Where a 50 mm suction hose climbs past a robot's turning column, it has to be held above the casting and sent over its top. That is this part's job.

The column has a vertical pad with two M10 threads, 40 mm apart on a level line; their midpoint is the datum. The hose clamp is a bought split block, 86 × 30 mm at its foot, with two M6 screws 66 mm apart. The middle of its foot belongs 241 mm above the datum and 29 mm inward of the pad's face, over the column. The hose's centre runs 33 mm above the foot and must lean inward at 50° from the vertical. Someone may pull on it with 300 N. Dusty hall, 400 a year.

A strip with one bend reaches from the pad to the clamp. It is 8 mm S235, laser cut, bent and zinc-plated.

The straight part is 230 mm long and stands upright on the pad, with two 11 mm holes 20 mm from its lower end. At the top a 66 mm leg bends inward by 50°, which gives the hose its lean directly. The clamp sits on the leg's outer face.

A 300 N pull acts about 266 mm above the screws. Across the two holes 50 × 8 mm of steel remain, so the stress is 79,800 / 533 = 150 MPa, two thirds of yield. That is why the strip isn't thinner.

It is 90 mm wide at the leg, to carry the 86 mm clamp, and tapers to 70 mm at the foot. The M6 threads are cut in the leg itself after bending; the screws engage 6 of its 8 mm, which is enough.

CAD program (CadQuery, mm):

```python
"""Hose post.

The origin is the outer corner of the bend, before rounding, in the middle of the strip's width.
It lies 210 mm above the midpoint of the M10 threads and 8 mm outward of the pad's face; x points down, z inward over the column.
"""

import math
import cadquery as cq

CLEAR = {3: 3.4, 4: 4.5, 5: 5.5, 6: 6.6, 8: 9, 10: 11, 12: 13.5, 16: 17.5, 20: 22, 24: 26}


def polar(r, angle, about=(0, 0)):
    return (about[0] + r * math.cos(math.radians(angle)), about[1] + r * math.sin(math.radians(angle)))


def face_at(origin, out, along=(1, 0, 0)):
    return cq.Plane(origin=origin, xDir=along, normal=out)


CLAMP_SPAN = 66
SCREW_SPAN = 40
POST_BEND = 50
t, r, width, toe, foot, leg = 8, 12, 90, 70, 230, 66

leg_x, leg_z = polar(1, 180 - POST_BEND)
HEEL = face_at((0, 0, 0), (-leg_z, 0, leg_x), (leg_x, 0, leg_z))
SOLE = face_at((0, 0, 0), (0, 0, -1))


def drilled(on, at, d, deep):
    return cq.Workplane(on).pushPoints(at).circle(d / 2).extrude(-deep)


tip, crook = polar(leg, 180 - POST_BEND), t * math.tan(math.radians(POST_BEND / 2))
strip = (
    cq.Workplane("XZ")
    .polyline([(0, 0), (foot, 0), (foot, t), (crook, t), polar(t, 90 - POST_BEND, tip), tip])
    .close()
    .extrude(width / 2, both=True)
    .edges(cq.selectors.NearestToPointSelector((0, 0, 0)))
    .fillet(r + t)
    .edges(cq.selectors.NearestToPointSelector((crook, 0, t)))
    .fillet(r)
)

half = [(-leg, width / 2), (r + 3 * t, width / 2), (foot, toe / 2)]
plan = (
    cq.Workplane("XY")
    .polyline([(x, -y) for x, y in half] + half[::-1])
    .close()
    .extrude(leg)
    .edges("|Z and >X")
    .fillet(6)
)

holes = drilled(SOLE, [(210, -SCREW_SPAN / 2), (210, SCREW_SPAN / 2)], CLEAR[10], t)
threads = drilled(HEEL, [(48, -CLAMP_SPAN / 2), (48, CLAMP_SPAN / 2)], 6, t)

result = strip.intersect(plan).cut(holes).cut(threads)
```
